- Job: clamp the outside earth wire of an explosion-proof coil to a steel lug.
- Wire: up to 4 mm², about 2.3 mm thick if solid; it comes from below.
- Lug: upright, 8 mm wide, 2 mm thick. Its M4 thread is 4 mm above its lower end.
- Above the thread's axis there is 4.9 mm up to the coil's underside.
- An M4 x 8 screw with a spring washer, 7.6 mm outside, presses on the clamp.
- The wire must not slip out sideways while the screw is tightened, and the clamp must not turn with the screw.
- Outdoors, -20 to +50 °C, in damp air.
- Needed: 4,000 a year.

A plain washer would let the wire creep out, so this is a saddle: a flat top with a wing down each side of the lug. The wings stop the wire and, against the lug's edges, stop the clamp turning.

They stand 9.2 apart inside. From the screw's 2 radius to a wing is 2.6, enough for a 2.3 wire. They reach 2.8 below the top's underside, so with that wire in place they still overlap the lug by 0.5.

DC01 steel strip, 1.2 thick, is cut flat and formed, then zinc plated against rust. Inside bend radii are 0.6.

The saddle is 7.6 long and ends 3.6 above the screw's axis, 1.3 short of the coil. A saddle 8.4 long, 0.5 short of the coil, is too long: as the screw is tightened, an upper corner of a wing hits the coil after a turn of 5°, while the wings meet the lug only at 7°. At 7.6 it stops on the lug at 9 to 11°, depending on the play in the hole, with at least 0.2 left to the coil; the washer stands 0.2 over the top edge, which does no harm. Downward it continues as a tongue, 4.9 long and bent 20° away from the lug, which opens a mouth for the wire. The hole is 4.3, clearance for M4.

CAD program (FreeCAD, mm):

```python
"""Earth clamp. A saddle that traps the earth wire on the lug; z is the screw's axis, the tongue points to -y."""

from math import cos, radians, sin

import FreeCAD as App
import Part
from FreeCAD import Vector

LUG_W, LUG_END, EARTH_Z = 8, -23.6, -19.6
CLAMP_T, CLAMP_R, CLAMP_WING, CLAMP_H, CLAMP_HOLE = 1.2, 0.6, 4, 7.6, 4.3  # a longer saddle turns against the coil, not the lug
TONGUE_L = 4.9
TONGUE_ANGLE = 20

foot, outer, bend = LUG_END - EARTH_Z, CLAMP_R + CLAMP_T, radians(TONGUE_ANGLE)


def on_bend(radius, angle):
    """A point on the tongue's bend, on its -x side."""
    return Vector(-LUG_W / 2, foot - radius * sin(angle), outer - radius * cos(angle))


def rounded_block(width, height, top, radius):
    """A block as long as the saddle, with its two long top edges rounded."""
    block = Part.makeBox(width, CLAMP_H, height, Vector(-width / 2, foot, top - height))
    edges = [
        e for e in block.Edges
        if e.BoundBox.YLength > CLAMP_H / 2 and e.BoundBox.ZMin > top - height / 2
    ]
    return block.makeFillet(radius, edges)


saddle = rounded_block(LUG_W + 2 * outer, CLAMP_WING, CLAMP_T, outer)
channel = rounded_block(LUG_W + 2 * CLAMP_R, 2 * CLAMP_WING, 0, CLAMP_R)

along = Vector(0, -cos(bend), sin(bend)) * TONGUE_L
bottom = [on_bend(outer, a) for a in (0, bend / 2, bend)]
top = [on_bend(CLAMP_R, a) for a in (bend, bend / 2, 0)]
profile = Part.Wire([
    Part.LineSegment(top[2], bottom[0]).toShape(),
    Part.Arc(*bottom).toShape(),
    Part.LineSegment(bottom[2], bottom[2] + along).toShape(),
    Part.LineSegment(bottom[2] + along, top[0] + along).toShape(),
    Part.LineSegment(top[0] + along, top[0]).toShape(),
    Part.Arc(*top).toShape(),
])
tongue = Part.Face(profile).extrude(Vector(LUG_W, 0, 0))

screw_hole = Part.makeCylinder(CLAMP_HOLE / 2, CLAMP_T)

result = saddle.cut(channel).fuse(tongue).cut(screw_hole).removeSplitter()
Part.show(result)
```
